One finger switches a household circuit breaker, 17.8 mm wide, by this piece. Sizes are from its pivot, a fixed 2 mm steel pin; angles are from straight forward.
- It swings from 40° down (off) to 40° up (on) in a case slot 9.1 mm wide. The slot's end edges run parallel to these two directions, 2.2 mm outside the pin's axis.
- Inside the case there is room for a radius of 6.8 mm. Cheeks of 8 mm radius flank the slot.
- A 1.5 mm wire link enters from the left, 5 mm from the pin and 81° above the grip's direction.
- A torsion spring on the right turns it off. In that position its 0.45 mm leg runs straight down, 3.25 mm behind the pin, to 4.4 mm below it.
- A door closes 26 mm ahead of the pin.
- The finger gives 15 N, or 30 N in misuse. Live parts lie behind.
- Moulds open without slides. 2 million a year.

The piece must turn a finger's push into a push on the link and keep the finger off live metal. I mould it in flame-retardant PA6 with 30% glass, which insulates and is stiff enough for the crank.

A drum 8.8 mm wide fills the 9.1 mm slot, leaving 0.15 mm a side. The stem is 4.4 mm thick, so it meets the slot's ends at about 40° up and down. The grip starts 8.4 mm from the pin, which clears the 8 mm cheeks, and is 17.6 mm wide for the finger. Its ribs reach 16.4 mm, well short of the door at 26 mm.

A solid drum would sink and cool slowly. I core it from both sides to a 1.2 mm rim, and leave two webs: one holds the link's 1.6 mm hole, the other the spring's peg. The rim that faces the finger stays closed. A 3 mm hole cores the grip too. The mould parts in the middle plane, with 0.6° of draft each way, so it needs no slides.

The model, in CadQuery:

```python
"""Handle. About its pin, the stem along X."""

from math import acos, atan2, cos, degrees, radians, sin, tan
import cadquery as cq

RIB = 1.2
DRAFT = 0.6
PLAY = 0.1
FIT = 0.05  # a side, at the pivots of the mechanism
HANDLE, SWING = cq.Vector(59, -9.5), 80
DRUM_R, DRUM_W, STEM_T = 6.6, 8.8, 4.4
GRIP_W, GRIP_FROM, GRIP_AT, GRIP_R = 17.6, 8.4, 12.8, 3.1
RIDGES, RIDGE_PITCH, RIDGE_D, RIDGE_W = 11, 18, 0.7, 14.3
MAIN = cq.Vector(45.5, 7)
PIN_D = 2
CRANK = 5
LINK_L = 11.6
LINK_D = 1.5
LINK_EYE = cq.Vector(9.6, -4.5)
TORSION_WIRE = 0.45
TORSION_R = 3.25
TORSION_LEGS = (6.5, 4.4)
PEG_D = 1.6
PEG_H = 1.5


def turn(point, angle):
    x, y = cq.Vector(point).toTuple()[:2]
    c, s = cos(radians(angle)), sin(radians(angle))
    return cq.Vector(x * c - y * s, x * s + y * c)


def bearing(way):
    return degrees(atan2(way.y, way.x))


def knee(a, from_a, b, from_b):
    """The point at these distances from a and b, on the right of the line from a to b."""
    span = (b - a).Length
    return a + turn((from_a, 0), bearing(b - a) - degrees(acos((from_a**2 + span**2 - from_b**2) / (2 * from_a * span))))


OFF = -SWING / 2
CRANK_OFF = knee(HANDLE, CRANK, MAIN + LINK_EYE, LINK_L)
CRANK_PIN = turn(CRANK_OFF - HANDLE, -OFF)
PEG_OUT = TORSION_R + (TORSION_WIRE + PEG_D) / 2

# the upper half: drum, stem and grip
drum = cq.Workplane("XY").circle(DRUM_R).extrude(DRUM_W / 2, taper=DRAFT)
stem = cq.Workplane("XY").center(GRIP_AT / 2, 0).rect(GRIP_AT, STEM_T).extrude(DRUM_W / 2, taper=DRAFT)

root, middle = cq.Vector(GRIP_FROM, -STEM_T / 2), cq.Vector(GRIP_AT, 0)
touch = knee(root, ((middle - root).Length ** 2 - GRIP_R**2) ** 0.5, middle, GRIP_R)
grip = (
    cq.Workplane("XY")
    .moveTo(root.x, root.y)
    .lineTo(touch.x, touch.y)
    .threePointArc((GRIP_AT + GRIP_R, 0), (touch.x, -touch.y))
    .lineTo(root.x, -root.y)
    .close()
    .extrude(GRIP_W / 2, taper=DRAFT)
)

handle = drum.union(stem).union(grip)
handle = handle.edges(cq.selectors.NearestToPointSelector((GRIP_FROM, 0, DRUM_W / 2))).fillet(0.6)
handle = handle.faces(">Z").edges().fillet(0.3)

ridges = (
    cq.Workplane("XY", origin=(GRIP_AT, 0, 0))
    .polarArray(GRIP_R + PLAY, -RIDGE_PITCH * (RIDGES - 1) / 2, RIDGE_PITCH, RIDGES, fill=False)
    .circle(RIDGE_D / 2)
    .extrude(RIDGE_W / 2, taper=DRAFT)
)
handle = handle.union(ridges)

# coring, and the hole for a tie bar or seal wire
widening = GRIP_W / 2 * tan(radians(DRAFT))
ring = (
    cq.Workplane("XZ")
    .polyline([
        (3, 0),
        (DRUM_R - RIB, 0),
        (DRUM_R - RIB + widening, GRIP_W / 2),
        (3 - widening, GRIP_W / 2),
    ])
    .close()
    .revolve(360, (0, 0, 0), (0, 1, 0))
)
half_web = (180 - 122) / 2
web = (
    cq.Workplane("XY")
    .polyline([turn((2, 0), -half_web), turn((8, 0), -half_web), turn((8, 0), half_web), turn((2, 0), half_web)])
    .close()
    .extrude(GRIP_W / 2, taper=DRAFT)
)
coring = (
    ring.cut(web)
    .cut(web.rotate((0, 0, 0), (0, 0, 1), 180))
    .rotate((0, 0, 0), (0, 0, 1), bearing(CRANK_PIN))
)
tie_hole = cq.Workplane("XY", origin=(GRIP_AT, 0, 0)).circle(3 / 2).extrude(GRIP_W / 2, taper=-DRAFT)
handle = handle.cut(coring).cut(tie_hole)

handle = handle.mirror("XY", union=True)

handle = (
    handle.copyWorkplane(cq.Workplane("XY", origin=(0, 0, DRUM_W / 2)))
    .pushPoints([(0, 0)])
    .hole(PIN_D + 2 * FIT)
    .pushPoints([(CRANK_PIN.x, CRANK_PIN.y)])
    .hole(LINK_D + 2 * FIT)
)

# peg of the spring
peg_at = turn((-PEG_OUT, 1.1 - TORSION_LEGS[1]), -OFF)
peg = (
    cq.Workplane("XY", origin=(0, 0, -DRUM_W / 2))
    .center(peg_at.x, peg_at.y)
    .circle(PEG_D / 2)
    .extrude(-PEG_H)
)

result = handle.union(peg)
```
